The motor drives our strain wave reducer through this hub, which bends a thin ball bearing oval.

Take the reducer's mounting face as datum. The bearing occupies 7.6 to 10.2 mm height. Its inner ring has a 14.2 mm bore when round and 15.2 mm shoulders. Its outer ring has 0.01 mm of diametral play in a flexible gear, which must be sprung out 0.25 mm on the long axis and in by as much on the short one.

The rotor has a hollow 7 mm spigot with cables inside, and four M1.6 positions on a 10 mm circle: threaded on some motors, plain on others. Its face, on which the hub stands, is at 6.1 mm. The link's face passes at 10.5 mm.

Torque is 0.05 N m at 3,500 rpm, with 8,500 rpm at most. Reducer backlash must stay under 1 arc minute, and 0.002 mm of cam rise changes it by 0.8. We build 1,500 a year, in a small workshop.

The oval must be true to the bore, so both are milled in one set-up, together with the holes, on a turned slug. Stainless 303 cuts freely and needs no plating that would alter the fits. The bearing's hard ring takes the balls, so the hub can stay soft.

The bearing is bonded on with a 0.02 mm gap in diameter. That gap and the 0.01 mm of play swallow some lift, so the cam rises 0.25 + 0.03/2 = 0.265 mm. The seat measures 14.71 by 13.65 mm, drawn as four tangent arcs. Finished cams are gauged into classes of 0.002 mm, and the class that suits the gear's backlash is fitted.

A collar 1.5 mm high, with a mean diameter of 15 mm, sets the bearing's height and stays inside its shoulders. The top, at 10.3 mm, clears the link by 0.2. Four M1.6 threads alternate with four 1.8 mm holes, so either rotor fits, but screw heads over the plain holes need an opening in the link.

The part in OpenSCAD (millimetres):

```openscad
// Cam hub.

$fn = 96;

EDGE = 0.15;
FINE_EDGE = 0.1;
LEAD_IN = 0.3;
M1_6 = 1.6;
DEFLECTION = 0.25;
CAM_D = 14.2;
GLUE_GAP = 0.02;
HUB_BORE = 7.0;
HUB_CIRCLE = 10.0;
HUB_HOLES = 4;
HUB_HOLE_D = 1.8;
HUB_TOP = 10.3;
HUB_L = 4.2;
COLLAR_D = 15.0;
BEARING_W = 2.6;
BEARING_PLAY = 0.01;
BEARING_TOP = 10.2;
BEARING_BOTTOM = BEARING_TOP - BEARING_W;
CAM_RISE = DEFLECTION + (GLUE_GAP + BEARING_PLAY) / 2;
OVAL_OFFSET = 2 * CAM_RISE / (2 - sqrt(2));
eps = 0.01;

// Centre, radius and middle angle of the four arcs of an oval that is as long as a circle of diameter d.
function oval_arcs(d) =
    let (ends = d / 2 + CAM_RISE - OVAL_OFFSET, sides = d / 2 - CAM_RISE + OVAL_OFFSET)
    [
        [[OVAL_OFFSET, 0], ends, 0],
        [[0, -OVAL_OFFSET], sides, 90],
        [[-OVAL_OFFSET, 0], ends, 180],
        [[0, OVAL_OFFSET], sides, 270]
    ];

module oval(d) {
    steps = ceil($fn / 4);
    polygon([
        for (arc = oval_arcs(d), i = [0 : steps - 1])
            let (a = arc[2] - 45 + 90 * i / steps)
            arc[0] + arc[1] * [cos(a), sin(a)]
    ]);
}

// Hole down from z = 0 through the hub, with a 45 degree edge at the top.
module countersunk_hole(d, edge) {
    translate([0, 0, -HUB_L - eps])
        cylinder(h = HUB_L + 2 * eps, d = d);
    translate([0, 0, -edge])
        cylinder(h = edge + eps, r1 = d / 2, r2 = d / 2 + edge + eps);
}

module polar(angle = 0) {
    for (i = [0 : HUB_HOLES - 1])
        rotate([0, 0, angle + i * 360 / HUB_HOLES])
            translate([HUB_CIRCLE / 2, 0, 0])
                children();
}

difference() {
    translate([0, 0, HUB_TOP - HUB_L]) {
        linear_extrude(height = HUB_L - (HUB_TOP - BEARING_BOTTOM))
            oval(COLLAR_D);
        hull() {
            linear_extrude(height = HUB_L - LEAD_IN)
                oval(CAM_D - GLUE_GAP);
            linear_extrude(height = HUB_L)
                oval(CAM_D - GLUE_GAP - 2 * LEAD_IN);
        }
    }
    translate([0, 0, HUB_TOP]) {
        countersunk_hole(HUB_BORE, EDGE);
        polar()
            countersunk_hole(M1_6, EDGE);
        polar(180 / HUB_HOLES)
            countersunk_hole(HUB_HOLE_D, FINE_EDGE);
    }
    // Lower edge of the bore
    translate([0, 0, HUB_TOP - HUB_L - eps])
        cylinder(h = EDGE + eps, r1 = HUB_BORE / 2 + EDGE + eps, r2 = HUB_BORE / 2);
}
```
